The pod of a small unmanned aeroplane ends in a metal firewall that carries the engine. This part closes the pod's rear end and holds the firewall. Sizes are in mm from the crankshaft axis, x to the right, z up.

- Inside of the pod here: about 124 wide, flat roof at z = 33, keel at z = −84. The shell is thin plastic.
- The firewall comes on from behind with four M4 screws at (±53, −6) and (±42, −48). Nobody can hold a nut inside.
- Four rubber mounts carry the engine on the firewall. Their M4 studs and nuts, on 9 mm washers, stand 7 mm ahead of it at (±39, 13) and (±39, −27), within the ring.
- An ignition box, 78 wide over its lugs, 34 high and 22 deep, must pass through from behind.
- The throttle servo on its web reaches through, within x −20 to 36 and z −40 to 1, and its rod at (30, −44). So do a 13 mm grommet at (−26, −45) and another at (0, −56).
- Engine: 1.6 kg, centred 70 mm behind, at 3.8 g.
- 60 a year.

The ring has to leave a large hole and still hold four screws. At 3.8 g the engine weighs 60 N, and 70 mm of overhang makes 4.2 N m. Over the 42 mm between the screw rows that is 100 N, or 50 N a screw. Plywood 6 mm thick carries this easily, gives the shell a broad edge to bond to, and is cut on the laser without tooling.

The outline follows the inside of the pod at the ring's rear face. The pod widens forward and the laser cuts square, so filled epoxy must close a wedge that opens to about 1.7 mm at the sides and 2.3 mm at the keel. The opening is 92 mm wide at the top, so the ignition box passes with its lugs, and the washers of the engine mounts, 87 mm across the pair, clear the wood by at least 1.6 mm a side. Below z = −34 it narrows to 67 mm, which keeps wood round the lower screws and still clears both grommets. It ends at z = −65 and leaves about 19 mm of wood above the keel.

The four 5.4 mm holes take the barrels of pronged T-nuts, pressed in from the front, so the firewall screws need no spanner inside.

CAD program (CadQuery, mm):

```python
"""Rear ring, drawn flat: x to the right, y up from the ground, z aft. The crankshaft axis lies at y = THRUST_Z.

The functions for the pod's shape take the aircraft's axes: y forward from the main axle, z up from the ground.
Only pod_size and saddle_side take the pod's own: y along the rim, which falls toward the nose, z square to it and up from the rim.
"""

import math
import cadquery as cq

BOND = 0.1  # epoxy line
PLY_6 = 6
POD_WALL = 1.6
T_NUT = {4: (5.4, 12, 3.8), 5: (6.5, 15, 5.8)}  # barrel, flange, barrel length
WING_Z = 320
RIM_Z, RIM_FALL = 276.5, 4
POD_REAR, POD_WIDEST, POD_NOSE = -128, 250, 828
POD_HALF, POD_DEPTH, REAR_HALF, REAR_DEPTH = 98, 124, 62, 84
NOSE_FULLNESS = 3.5
BELLY = [(1, 0), (0.94, 0.6), (0.85, 1.3), (-0.85, 1.3), (-0.94, 0.6), (-1, 0)]  # poles of the unit section
SADDLE_R = 8
SADDLE_DRAFT = 4
GASKET_SET = 2
RING_Y = -119
THRUST_Z = 283
FIREWALL_SCREWS = [(53, -6), (-53, -6), (42, -48), (-42, -48)]
FALL_SIN, FALL_COS = math.sin(math.radians(RIM_FALL)), math.cos(math.radians(RIM_FALL))
LINING = POD_WALL + BOND
SADDLE_Z = WING_Z - GASKET_SET
SEAT_TOP = SADDLE_Z - LINING


def steps(a, b, n=12):
    return [a + (b - a) * k / n for k in range(n + 1)]


def solve(f, value, low, high):
    """Where the steadily rising or falling f reaches value."""
    rising = f(high) > f(low)
    for _ in range(40):
        mid = (low + high) / 2
        low, high = (mid, high) if (f(mid) < value) == rising else (low, mid)
    return low


def rounded(*corners):
    """A polygon of corners (x, y, radius)."""
    wire = cq.Wire.makePolygon([cq.Vector(x, y, 0) for x, y, _ in corners], close=True)
    for x, y, radius in corners:
        corner = min(wire.Vertices(), key=lambda v: math.hypot(v.X - x, v.Y - y))
        wire = wire.fillet2D(radius, [corner])
    return wire


def belly(t):
    """The pod's unit section: x from 1 to -1, depth from 0 to 1 and back."""
    weights = [math.comb(5, k) * t**k * (1 - t) ** (5 - k) for k in range(6)]
    return [sum(w * pole[i] for w, pole in zip(weights, BELLY)) for i in (0, 1)]


def pod_size(y, inset=0.0, depth=POD_DEPTH):
    """Half width at the rim, and depth below it."""
    if y < POD_WIDEST:
        aft = ((POD_WIDEST - y) / (POD_WIDEST - POD_REAR)) ** 3
        return POD_HALF - (POD_HALF - REAR_HALF) * aft - inset, depth - (POD_DEPTH - REAR_DEPTH) * aft - inset
    full = math.sqrt(max(1 - ((y - POD_WIDEST) / (POD_NOSE - inset - POD_WIDEST)) ** NOSE_FULLNESS, 0))
    return (POD_HALF - inset) * full, (depth - inset) * full


def along_rim(y, z):
    """The pod's own y at that place of the aircraft."""
    return y * FALL_COS - (z - RIM_Z) * FALL_SIN


def saddle_side(y, z, inset=0.0):
    return pod_size(y, inset)[0] - z * math.tan(math.radians(SADDLE_DRAFT))


def upright(y, point):
    """x and height at which the pod's line point(y along the rim) crosses the upright plane at y."""
    along = y
    for _ in range(12):
        x, z = point(along)
        along = (y - z * FALL_SIN) / FALL_COS
    return x, RIM_Z - along * FALL_SIN + z * FALL_COS


def hull_edge(y, inset=LINING):
    """The shell's inside in the upright plane at y, from the right rim to the left."""
    return [upright(y, lambda a: (pod_size(a, inset)[0] * belly(t)[0], -pod_size(a, inset)[1] * belly(t)[1])) for t in steps(0, 1, 20)]


def half_width(y, z, inset=LINING):
    """Half the room between the pod's walls at y and height z."""
    along, up = along_rim(y, z), y * FALL_SIN + (z - RIM_Z) * FALL_COS
    half, depth = pod_size(along, inset)
    return saddle_side(along, up, inset) if up > 0 else half * belly(solve(lambda t: belly(t)[1], -up / depth, 0, 0.5))[0]


def bulkhead(y, top, inset=LINING):
    """The outline of the pod's inside at y, up to the height top."""
    side = min(top - 4, SADDLE_Z - SADDLE_R)
    half, round_r = half_width(y, side, inset), top - side
    corner = [(half, side), (half - 0.34 * round_r, side + 0.7 * round_r), (half - 1.1 * round_r, top)]
    left = [(-x, z) for x, z in corner]
    return (
        cq.Workplane("XY")
        .spline(hull_edge(y, inset), parameters=steps(0, 1, 20))
        .lineTo(*left[0])
        .threePointArc(left[1], left[2])
        .lineTo(*corner[2])
        .threePointArc(corner[1], corner[0])
        .close()
    )


def on_firewall(*points):
    return [(x, THRUST_Z + z) for x, z in points]


def make_rear_ring():
    y = RING_Y - PLY_6 / 2
    window = rounded((46, 305, 4), (-46, 305, 4), (-45, 249, 4), (-33.5, 241, 4), (-33.5, 218, 12), (33.5, 218, 12), (33.5, 241, 4), (45, 249, 4))
    return (
        bulkhead(y, SEAT_TOP)
        .newObject([window])
        .toPending()
        .pushPoints(on_firewall(*FIREWALL_SCREWS))
        .circle(T_NUT[4][0] / 2)
        .extrude(PLY_6 / 2, both=True)
    )


result = make_rear_ring()
```
